Two oil lines come down through the turning shaft of a grapple's swivel, and each must be split to one hose at the front and one at the rear, all G1/2, at 350 bar and up to 120 l/min. The shaft's foot is 69.9 across; from its axis it has oil ways of 18 at x = ±17, M12 threads at y = ±23, and two 8 mm dowels standing out 10 on a 56 circle at 52° and 232°. Two frame lugs with faces at x = ±46.5 must turn this part, and the shaft with it.

I take S355 square bar, 90 × 90 × 55, milled in four set-ups and zinc plated. At 90 wide it sits between the lugs with 1.5 a side, so its plain flanks are the drive.

The foot sits in a recess of 70, 3 deep. Round each oil way is an O-ring seat of 26, 2.3 deep. At 350 bar each lifts with 531 mm² × 35 = 18.6 kN, so 37 kN at most, against about 110 kN of preload in two M12.

Ways of 16 lead down to cross bores of 14, drilled from front and rear until they meet, so each line feeds both sides. The ports are at x = ±24, not under the ways at 17: there little more than 1 of steel would remain between port and screw hole. At 24 it is 8. The dowels take the seals' drag off the screws.

The part in CadQuery (millimetres):

```python
"""Swivel block."""

import math
import cadquery as cq

CLEARANCE = {8: 9, 10: 11, 12: 13.5, 16: 17.5, 20: 22}
PORT_D = 20.955
PORT_DRILL = 19
PORT_THREAD = 15
PORT_DEPTH = 19
OIL_WAY = 14
FIT = 0.1
ROTOR_D = 70
ROTOR_WAY_X = 17
ROTOR_SCREW_Y = 23
ROTOR_DOWEL_D, ROTOR_DOWEL_L, ROTOR_DOWEL_PCD, ROTOR_DOWEL_ANGLE = 8, 20, 56, 52  # they pass the seals' drag to the block
MANIFOLD_W, MANIFOLD_H, MANIFOLD_SEAT, MANIFOLD_PORT_X, MANIFOLD_PORT_Z = 90, 55, 3, 24, 22
MANIFOLD_WAY, ROTOR_RING_D, FACE_RING_DEPTH = 16, 26, 2.3


def tan(angle):
    return math.tan(math.radians(angle))


ROTOR_DOWEL_DEPTH = ROTOR_DOWEL_L / 2 + 1
MANIFOLD_FACE = MANIFOLD_H - MANIFOLD_SEAT
MANIFOLD_PORTS = [(-MANIFOLD_PORT_X, 0), (MANIFOLD_PORT_X, 0)]


def drilled(*steps):
    """The room of a hole from z = 0 downward: (diameter, depth) for each step, ending in the drill's point."""
    points, top = [(0, 0)], 0
    for d, depth in steps:
        points += [(d / 2, -top), (d / 2, -depth)]
        top = depth
    points.append((0, -top - steps[-1][0] / 2 / tan(59)))
    return cq.Workplane("XZ").polyline(points).close().revolve(360, (0, 0, 0), (0, 1, 0)).val()


block = (
    cq.Workplane("XY")
    .box(MANIFOLD_W, MANIFOLD_W, MANIFOLD_H, centered=(True, True, False))
    .faces(">Z").workplane()
    .hole(ROTOR_D, MANIFOLD_SEAT)
)

rotor_way = drilled((ROTOR_RING_D, FACE_RING_DEPTH), (MANIFOLD_WAY, MANIFOLD_FACE - MANIFOLD_PORT_Z))
block = block.cut(
    cq.Workplane("XY", origin=(0, 0, MANIFOLD_FACE))
    .rarray(2 * ROTOR_WAY_X, 1, 2, 1)
    .eachpoint(lambda loc: rotor_way.moved(loc))
)

# The oil ways run from side to side, with a port at each end
block = block.cut(
    cq.Workplane("XZ", origin=(0, 0, MANIFOLD_PORT_Z))
    .pushPoints(MANIFOLD_PORTS)
    .circle(OIL_WAY / 2)
    .extrude(MANIFOLD_W / 2, both=True)
)
for side in (-1, 1):
    face = cq.Plane(origin=(0, side * MANIFOLD_W / 2, MANIFOLD_PORT_Z), xDir=(1, 0, 0), normal=(0, side, 0))
    for d, depth in ((PORT_D, PORT_THREAD), (PORT_DRILL, PORT_DEPTH)):
        block = block.cut(cq.Workplane(face).pushPoints(MANIFOLD_PORTS).circle(d / 2).extrude(-depth))

block = (
    block.faces(">Z").workplane(origin=(0, 0, MANIFOLD_H))
    .rarray(1, 2 * ROTOR_SCREW_Y, 1, 2)
    .hole(CLEARANCE[12])
)

rotor_dowel = drilled((ROTOR_DOWEL_D + FIT, ROTOR_DOWEL_DEPTH))
block = block.cut(
    cq.Workplane("XY", origin=(0, 0, MANIFOLD_FACE))
    .polarArray(ROTOR_DOWEL_PCD / 2, ROTOR_DOWEL_ANGLE, 360, 2)
    .eachpoint(lambda loc: rotor_dowel.moved(loc))
)

result = block
```
